Small water cylinders in a toy need an end cap that a child closes round the barrel by hand, after the piston is in. Two of this part make one cap.

Datum: barrel axis and mouth.
- Barrel: 15 mm outside. At the mouth a flange 1.5 long and 16.8 across, with two flats 15.5 apart. The barrel is clear for 6.7 behind the mouth; there the raised marks of its scale begin, 0.15 high.
- Rod: passes through the cap; its corners lie on a 6.5 circle. It slides dry, and the cap must guide it.
- The piston may strike the cap from inside with 89 N.
- With the rod right in, a wide part of it stands 2.6 in front of the mouth.
- Walls beside some cylinders are 19.6 apart; across the other direction there is room.
- The cap must not turn on the barrel.
- 400,000 halves a year, all alike.

Because both halves are alike, each carries one side of every joint: a loop on one edge and a nub on the other. The loop springs 0.6 mm to pass the partner's nub, which stands out 0.68 mm, and catches behind it. Acetal suits this, since it springs well and slides dry on the rod.

Loops alone would let the halves slip across each other. A pointed tooth 2.4 mm long enters a flared notch in the other half and pulls them into line as they close.

Inside, a groove holds the flange, with flats that stop the cap turning. Its shoulder reaches 0.8 mm behind the flange's round parts and takes the piston's blow. The front wall ends 2 mm past the mouth, clear of the rod's wide part, and its 6.7 mm hole guides the rod's corners.

The body is 19 mm across where the walls are close. The loops stand on the other sides. One injection mould, parted at the seam, makes the loop's window with steel reaching through it.

The part in CadQuery (millimetres):

```python
"""Large cap half."""

import math
import cadquery as cq

DRAFT = 0.6
PLAY = 0.2  # across every pivot and loose seat
LATCH = 0.2
MASTER_BORE = 13
BARREL_WALL = 1
FLANGE_L, FLANGE_H, CAP_BACK, CAP_FRONT, CAP_WALL = 1.5, 0.9, 5, 2, 2
CAP_FLAT, CAP_LEG, CAP_NUB, CAP_BARB = 1.3, 1.4, 3.5, 0.6
CAP_TOOTH, CAP_LEAD = 2.4, 0.45
BAR_W, BAR_H = 4.4, 4.8  # the rod's section


def block(x0, y0, x1, y1, height, taper=DRAFT):
    """A block standing on the parting, narrowing on the way up."""
    return (
        cq.Workplane("XY")
        .moveTo((x0 + x1) / 2, (y0 + y1) / 2)
        .rect(x1 - x0, y1 - y0)
        .extrude(height, taper=taper)
    )


def rod(d, x0, x1):
    """A cylinder along the barrel's axis."""
    return cq.Workplane("YZ", origin=(x0, 0, 0)).circle(d / 2).extrude(x1 - x0)


def profile(points, x0, x1):
    """Corners (y, z) extruded from x0 to x1."""
    return cq.Workplane("YZ", origin=(x0, 0, 0)).polyline(points).close().extrude(x1 - x0)


def across(half, at):
    return [(at + y, z) for y, z in half] + [(at - y, z) for y, z in reversed(half)]


bore = MASTER_BORE
guide = math.hypot(BAR_W, BAR_H) + PLAY

r = bore / 2 + BARREL_WALL
flat = r + CAP_FLAT

cap = rod(2 * (r + CAP_WALL), -CAP_BACK - 1, CAP_FRONT + 1)
cap = cap.intersect(block(-CAP_BACK, 0.08 - flat, CAP_FRONT, flat, 12))
cap = cap.cut(rod(2 * r + PLAY, -CAP_BACK, -1))

# the barrel's flange; its flats keep the cap from turning
seat = r + 0.1
flange = rod(2 * (seat + FLANGE_H), -FLANGE_L - 1.2, 0.5).intersect(
    block(-FLANGE_L - 0.2, -seat - 0.25, 0.1, seat + 0.25, 12)
)
cap = cap.cut(flange)
cap = cap.cut(rod(guide, -1, CAP_FRONT))

# a pointed tooth and a flared notch pull the halves into line against the push of the loops
tooth = [(0.9, 0), (0.9, 1 - CAP_TOOTH), (0.9 - CAP_LEAD, -CAP_TOOTH)]
notch = [(1 + CAP_LEAD, 0), (1, CAP_LEAD), (1, CAP_TOOTH + 0.1)]
cap = cap.union(profile(across(tooth, r - 1.4), 0.2, CAP_FRONT - 0.1))
cap = cap.cut(profile(across(notch, 1.4 - r), -0.1, CAP_FRONT + 0.1))

# a loop on one side catches the other half's nub
for x in (0.1 - CAP_BACK, CAP_FRONT - CAP_LEG):
    cap = cap.union(block(x, flat - 0.3, x + CAP_LEG - 0.1, flat + 1, 2.8, taper=0))
loop = profile(
    [
        (flat, 0),
        (flat + 1, 0),
        (flat + 1, -CAP_NUB),
        (flat + 1.25, -CAP_NUB - 2.3),
        (flat + 0.8, -CAP_NUB - 2.3),
        (flat + 0.03, -CAP_NUB - 1.1),
    ],
    -CAP_BACK,
    CAP_FRONT,
).intersect(block(0.1 - CAP_BACK, 0, CAP_FRONT - 0.1, 20, 8).mirror("XY"))
cap = cap.union(loop)
cap = cap.cut(
    block(CAP_LEG - CAP_BACK, flat - 0.2, CAP_FRONT - CAP_LEG, flat + 2, CAP_NUB + LATCH).mirror("XY")
)
cap = cap.union(
    block(CAP_LEG + 0.15 - CAP_BACK, -flat - CAP_BARB, CAP_FRONT - CAP_LEG - 0.15, 0.5 - flat, CAP_NUB)
)

result = cap
```
